Wire is wound round the teeth of a small brushless stator. Something must keep it off the steel at each end of the stack. Datum: the stack's end face and axis.

- Stack: 51 mm outside, bore 26 mm, six teeth 7 mm wide. Slots run from radius 14.5 to 22, with mouths 2.2 mm wide.
- Coils: 32 turns of 0.8 mm enamelled wire on each tooth, up to 32 V, wound after this piece is fitted. They must not creep outward to the metal wall round them, at radius 23.25.
- The slots must stay open for wire and liners; the rotor's space must stay clear.
- Height: metal bosses stand 7.8 mm from the stack, and the coil heads take 5.8 of that.
- It must not feed a flame from a burnt coil.
- One shape should serve both ends.
- 6,000 a year.

Thin webs with a raised rim, 6,000 times a year, suit injection moulding. PA6-GF30 in a V0 grade insulates, stays stiff under the pull of the wire and puts out its own flame.

The plate copies the stack's face: six webs 7 mm wide, with the slots and their mouths left open. It is 1 mm thick. With 5.8 mm of coil on top that makes 6.8 mm, which leaves 1 mm to the metal bosses.

A rim runs round the outside from radius 22 to 22.84, 2.5 mm high with the plate. It stops the first turns from sliding outward and still stands 0.4 mm clear of the metal wall. The bore is 26.6 mm, 0.3 mm a side behind the teeth, so a slightly misplaced piece can't reach the rotor.

One side is flat, and the mould parts there. The outline is symmetrical, so the same piece turned over fits the other end.

The part in CadQuery (millimetres):

```python
"""B end insulator."""

import cadquery as cq

INSULATOR_T = 1

# The active parts of a brushless motor
outside = 51
bore = 26
yoke = 3.5
teeth = 6
tooth = 7

TOOTH_TIP, SLOT_MOUTH = 1.5, 2.2
NOTCH_ANGLE = -90


def stator_slots(height):
    spokes = (
        cq.Workplane("XY")
        .polarArray(3 * outside / 8, NOTCH_ANGLE, 360, teeth)
        .rect(outside / 4, tooth)
        .extrude(height)
    )
    mouths = (
        cq.Workplane("XY")
        .polarArray(bore / 2 + TOOTH_TIP / 2, NOTCH_ANGLE + 180 / teeth, 360, teeth)
        .rect(2 * TOOTH_TIP, SLOT_MOUTH)
        .extrude(height)
    )
    return (
        cq.Workplane("XY")
        .circle(outside / 2 - yoke)
        .circle(bore / 2 + TOOTH_TIP)
        .extrude(height)
        .cut(spokes)
        .union(mouths)
    )


wall = 0.24 * yoke
rim = outside / 2 - yoke + wall

piece = (
    cq.Workplane("XY")
    .circle(rim)
    .circle(bore / 2 + 0.3)
    .extrude(INSULATOR_T)
    .cut(stator_slots(INSULATOR_T))
)
collar = cq.Workplane("XY").circle(rim).circle(rim - wall).extrude(2.5 * INSULATOR_T)

result = piece.union(collar)
```
